- Needed: 300 a year, one for each robot arm.
- It closes the window in the back of a hollow cast arm and carries the gland through which two cables enter.
- Datum: the shoulder axis; X runs along the arm.
- The window is pear-shaped: radius 62 about the axis and radius 26 about X = 72, joined by tangents.
- The arm's back is milled flat round it, with room for a cover reaching 20 past the window. The wall there is 8 thick and can be tapped.
- A flat rubber gasket lies between.
- The gland sits on the axis: spigot Ø33.6 × 2.5, flange Ø60, two M4 screws at X = ±24.5 from outside.
- The cables twist in use, so the gland pulls lightly on the cover.
- Grinding dust outside. The cover must be earthed through the arm.

The cover follows the window at a distance of 16 mm, so its outline has radii of 78 and 42 mm. That border holds the gasket and a row of M5 screws in its middle, 8 mm from the edge. Five stand on a radius of 70 mm and two round the tail. None is more than about 74 mm from the next, so the sheet presses the gasket evenly.

I use 5052 aluminium, 2.5 mm thick, which equals the gland's spigot and keeps the moving arm light. The gland's hole is 34 mm. Beside it are two 5.4 mm holes for M4 clinch nuts, because a thread in 2.5 mm of aluminium would hold only three and a half turns. All is laser-cut in one go. The powder coat is masked at the screw seats, so that the screws earth the cover.

The model, in CadQuery:

```python
"""Arm cover."""

from math import acos, cos, degrees, radians, sin
import cadquery as cq

CLEARANCE = {3: 3.4, 4: 4.5, 5: 5.5, 6: 6.6, 8: 9, 16: 18}
CLINCH_HOLE = 5.4  # for M4 self-clinching nuts
GASKET = (1, 0.8)
GAP = GASKET[1]


def polar(radius, angle):
    return radius * cos(radians(angle)), radius * sin(radians(angle))


def ring(circle, count, first=0):
    """Evenly spaced spots on a pitch circle."""
    return [polar(circle / 2, first + 360 * k / count) for k in range(count)]


TRUNK_GLAND_SPOTS = [(-24.5, 0), (24.5, 0)]
ARM_BACK = -146
ARM_WINDOW, ARM_TAIL = (62, 72), 26
ARM_COVER_T, ARM_COVER_LAP = 2.5, 16
GROMMET_HOLE = 34


def arm_spots():
    """The screws of a window's cover."""
    radius, tail = ARM_WINDOW
    return [
        *ring(2 * radius + ARM_COVER_LAP, 6)[1:],
        *((tail + x, y) for x, y in (polar(ARM_TAIL + ARM_COVER_LAP / 2, a) for a in (-40, 40))),
    ]


def arm_window(plane, wider=0):
    """The outline round the window's two circles, joined by their common tangents."""
    radius, tail = ARM_WINDOW
    angle = degrees(acos((radius - ARM_TAIL) / tail))
    big, small = radius + wider, ARM_TAIL + wider
    x, y = polar(big, angle)
    u, v = polar(small, angle)
    return (
        plane.moveTo(x, y)
        .threePointArc((-big, 0), (x, -y))
        .lineTo(tail + u, -v)
        .threePointArc((tail + small, 0), (tail + u, v))
        .close()
    )


ARM_COVER_Z = ARM_BACK - GAP - ARM_COVER_T, ARM_BACK - GAP

result = (
    arm_window(cq.Workplane("XY", origin=(0, 0, ARM_COVER_Z[0])), ARM_COVER_LAP)
    .pushPoints(arm_spots())
    .circle(CLEARANCE[5] / 2)
    .pushPoints([(0, 0)])
    .circle(GROMMET_HOLE / 2)
    .pushPoints(TRUNK_GLAND_SPOTS)
    .circle(CLINCH_HOLE / 2)
    .extrude(ARM_COVER_T)
)
```
